Labels leave their liner when it is pulled round a sharp turn. We need the piece that makes this turn, 40 a year.

It stands on a flat aluminium plate. The liner is 54 mm wide, runs on edge from 6 to 60 mm above that plate, slants in toward one face of your part at 11 to 17°, turns back round its upright front edge and leaves along the other side. From there it goes round a 14 mm sleeve, on the side where it arrives; the sleeve stands 132 mm behind the front edge, its axis in the plane of the face along which the liner leaves. Both strands pull with up to 9 N. The plate offers two M4 threads, 31 and 45 mm behind the front edge and 16 mm to the side of the face along which the liner leaves, on the side where it arrives.

The turn must be tight enough for stiff small labels to let go, yet must not cut or scrape the paper. Adhesive will collect on it and be scraped off. The air is damp.

A thin edge that is scraped clean and rubbed by paper all day calls for a hard, rustproof sheet: 2.5 mm stainless 304, laser-cut and bent once.

The blade is 52 mm long and stands from 5 to 62 mm above the plate, so the liner has 1 mm to spare below and 2 mm above. The cut-back below 5 mm also keeps the working edge clear of the bend.

A 20° bevel on one side thins the front edge to a land of 0.8 mm, which is polished to a full round of about 0.4 mm radius. Bare 2.5 mm sheet would give a turn three times as wide. The bevel faces the arriving liner; the face along which it leaves stays flat up to the edge.

Three more places are rounded. The arriving liner comes in flatter than the bevel, so it bends by 3 to 9° over the ridge where the bevel begins, 4.7 mm behind the front edge; a sharp ridge would rub the paper, so it has a polished 1 mm radius. The leaving liner bends by 5° over the blade's rear edge on its way to the sleeve (7 mm aside in 80 mm). Square, as the laser cuts it, that edge would scrape the paper, so it has a polished 1 mm radius on the leaving side, from the bend up. The two front corners lie just where hands thread the liner and scrape off adhesive: the upper one is rounded to 1 mm and the lower one to 0.5 mm, which stays clear of the liner.

The foot is folded off at the rear, 28 mm long and 24 mm wide, with two 4.5 mm holes for the M4 screws. These need button heads, 2.2 mm high: the liner slants across the rear one and clears it by 1.3 mm, while a 4 mm cap head would stand 0.5 mm into its way. The front 24 mm of the blade stay free of the foot. The liner's 18 N pull backward, nearly in the blade's own plane, where it is stiffest. The slant of the strands adds up to 3.5 N sideways, 32 mm above the foot; that bends the 28 mm wide root with some 4 MPa, of the 200 MPa or so that 304 bears.

The model, in build123d:

```python
"""Peel plate, drawn lying down. The blade lies on z = 0 with its edge on x = 0; its foot is folded up along y = 0.

In use y is the height above the aluminium plate, x runs back from the front edge, and z points to the side where the liner arrives.
"""

from math import radians, tan
from build123d import *

CLEAR = {3: 3.4, 4: 4.5, 5: 5.5, 6: 6.6, 8: 9.0, 12: 13.5}
PEEL_X, PEEL_T, PEEL_H, PEEL_FOOT, PEEL_BEVEL, PEEL_LAND = (80, 132), 2.5, 62, (28, 24), 20, 0.8
PEEL_SCREWS = [(87, 16), (101, 16)]
PEEL_ROUND = 1  # polished, where the liner bends over the ridge and the rear edge; also the upper front corner
NEAR = Rot(90, 0, 0)
CUT = Mode.SUBTRACT


def outline(points, plane=Plane.XY):
    """A closed sketch through (x, y) or (x, y, corner radius)."""
    with BuildSketch(plane) as sketch:
        Polygon(*[p[:2] for p in points], align=None)
        for x, y, r in (p for p in points if len(p) == 3):
            fillet(sketch.vertices().sort_by_distance((x, y, 0))[0], r)
    return sketch.sketch


def bent_strip(centre_line, t, plane):
    """The section of bent sheet along its centre line."""
    with BuildSketch(plane) as sketch:
        with BuildLine():
            FilletPolyline(*centre_line, radius=1.5 * t)
        trace(line_width=t)
    return sketch.sketch


length, (foot_l, foot_w) = PEEL_X[1] - PEEL_X[0], PEEL_FOOT
bevel = (PEEL_T - PEEL_LAND) / tan(radians(PEEL_BEVEL))  # the land is polished to a full round
with BuildPart() as plate:
    # the lower front corner has half the radius, to end below the liner
    extrude(outline([(0, 2 * PEEL_T, PEEL_ROUND / 2), (length, 2 * PEEL_T), (length, PEEL_H, 3), (0, PEEL_H, PEEL_ROUND)]), PEEL_T)
    foot = bent_strip([(3 * PEEL_T, PEEL_T / 2), (PEEL_T / 2, PEEL_T / 2), (PEEL_T / 2, foot_w)], PEEL_T, Plane.YZ.offset(length - foot_l))
    extrude(foot, foot_l, dir=(1, 0, 0))
    extrude(outline([(0, PEEL_LAND), (bevel, PEEL_T, PEEL_ROUND), (2 * bevel, PEEL_T), (0, 2 * PEEL_T)], Plane.XZ), PEEL_H, dir=(0, 1, 0), mode=CUT)
    # what rounding takes off the rear edge, on the side where the liner leaves
    rear = [(length - 2 * PEEL_ROUND, 0), (length + PEEL_ROUND, -PEEL_ROUND), (length, 2 * PEEL_ROUND), (length, 0, PEEL_ROUND)]
    extrude(outline(rear, Plane.XZ.offset(-2 * PEEL_T)), PEEL_H, dir=(0, 1, 0), mode=CUT)
    with Locations([Pos(PEEL_X[1] - x, 0, y) * NEAR for x, y in PEEL_SCREWS]):
        Hole(CLEAR[4] / 2, 2 * PEEL_T)

result = plate.part
```
